Two 2 mm steel wires tilt the deflector on a snow blower's chute: one pulls while the other pays out, from a motor drum with a 27 mm barrel radius and 5 N m. The piece at the deflector's end turns on an M8 hinge bolt, against the outside of the deflector's left cheek. That cheek is 2 mm thick and has a 6.2 mm hole 22 mm from the hinge, through which it must be driven. Behind it come a 2.2 mm gap and the chute's own 2 mm cheek, with a 6.4 mm curved slot that should end the movement after 40°. The wires leave their sheaths about 40 mm below the hinge, 20.8 mm outboard of the deflector's cheek. It sits in the open, in ice and salt, on 10,000 machines a year.

Each drum winds both wires on one radius, so one wire takes in what the other gives. The barrel has a radius of 27 mm here too, so the deflector turns as far as the motor and gets at most its 5 N m. Over 40° each wire moves about 20 mm, and 14 mm of barrel length would hold both. A flange of 34 mm radius keeps them on. But the wires arrive 20.8 mm from the cheek: with the flange at 14 to 17 mm, they would bend round its rim and saw into it. So the barrel is 24 mm long, and the flange stands 2.2 mm clear of the 2 mm wires, which leaves room for the tolerances of the bent sheets. That makes the drum 27 mm wide. With the two cheeks and the gap, the hinge bolt has 33.2 mm to pass, so the chute's designer is asked for one of 45 mm on this side instead of 35 mm, which would leave under 2 mm for the nut. Each wire's end passes through a 3 mm hole in the flange.

A 6 mm peg, moulded on the inner face, goes through the deflector's hole and on into the chute's slot. It drives the deflector and also stops it, without another part. At the stop it takes 5/0.022 ≈ 227 N; even if the deflector gave no support, 5.2 mm of overhang would mean about 56 MPa.

Glass-filled PA6 bears that and doesn't rust. The drum is hollowed round a central boss, over a 3 mm floor, so that the walls stay thin and the moulding doesn't sink.

CAD program (OpenSCAD, mm):

```openscad
// Cable drum. Drives the deflector by its lug.

$fn = 96;
eps = 0.01;

SHEET = 2;
LUG_R = 22;
NYLON_WASHER = 2;
// the motor's drum has the same radii, so the deflector turns as far as the motor; the wires arrive 20.8 from the cheek, inside the flange
BARREL_R = 27;
DRUM_R = 34;
DRUM_W = 27;
WIRE_HOLE_R = 30.5;
WIRE_HOLE_ANGLE = 40;
SIDES = [-1, 1];

RIM_FILLET = 1;
RIM_DRAFT = atan(0.1 / 3);

function around(r, angle) = [r * cos(angle), r * sin(angle)];

// Arc from angle a to angle b about a centre
function arc(centre, r, a, b, steps = 24) =
    [for (i = [0 : steps]) centre + around(r, a + (b - a) * i / steps)];

module peg(d, start, end, places) {
    for (p = places)
        translate([p[0], p[1], start])
            cylinder(d = d, h = end - start);
}

WIRE_HOLES = [for (s = SIDES) around(WIRE_HOLE_R, 90 + s * WIRE_HOLE_ANGLE)];

module drum_profile() {
    rim_centre = [
        DRUM_R - 0.1 - RIM_FILLET * tan((90 - RIM_DRAFT) / 2),
        DRUM_W - RIM_FILLET
    ];
    polygon(concat(
        [
            [4.15, 0],
            [BARREL_R - 0.2, 0],
            [BARREL_R + 0.1, DRUM_W - 3],
            [DRUM_R, DRUM_W - 3]
        ],
        arc(rim_centre, RIM_FILLET, RIM_DRAFT, 90),
        [
            [BARREL_R - 2.7, DRUM_W],
            [BARREL_R - 3, 3],
            [7.6, 3],
            [7.3, DRUM_W],
            [4.35, DRUM_W]
        ]
    ));
}

module drum() {
    difference() {
        union() {
            rotate_extrude() drum_profile();
            peg(6, -2 * SHEET - NYLON_WASHER - 1, 1, [[-LUG_R, 0]]);
        }
        peg(3, DRUM_W - 3 - eps, DRUM_W + eps, WIRE_HOLES);
    }
}

drum();
```
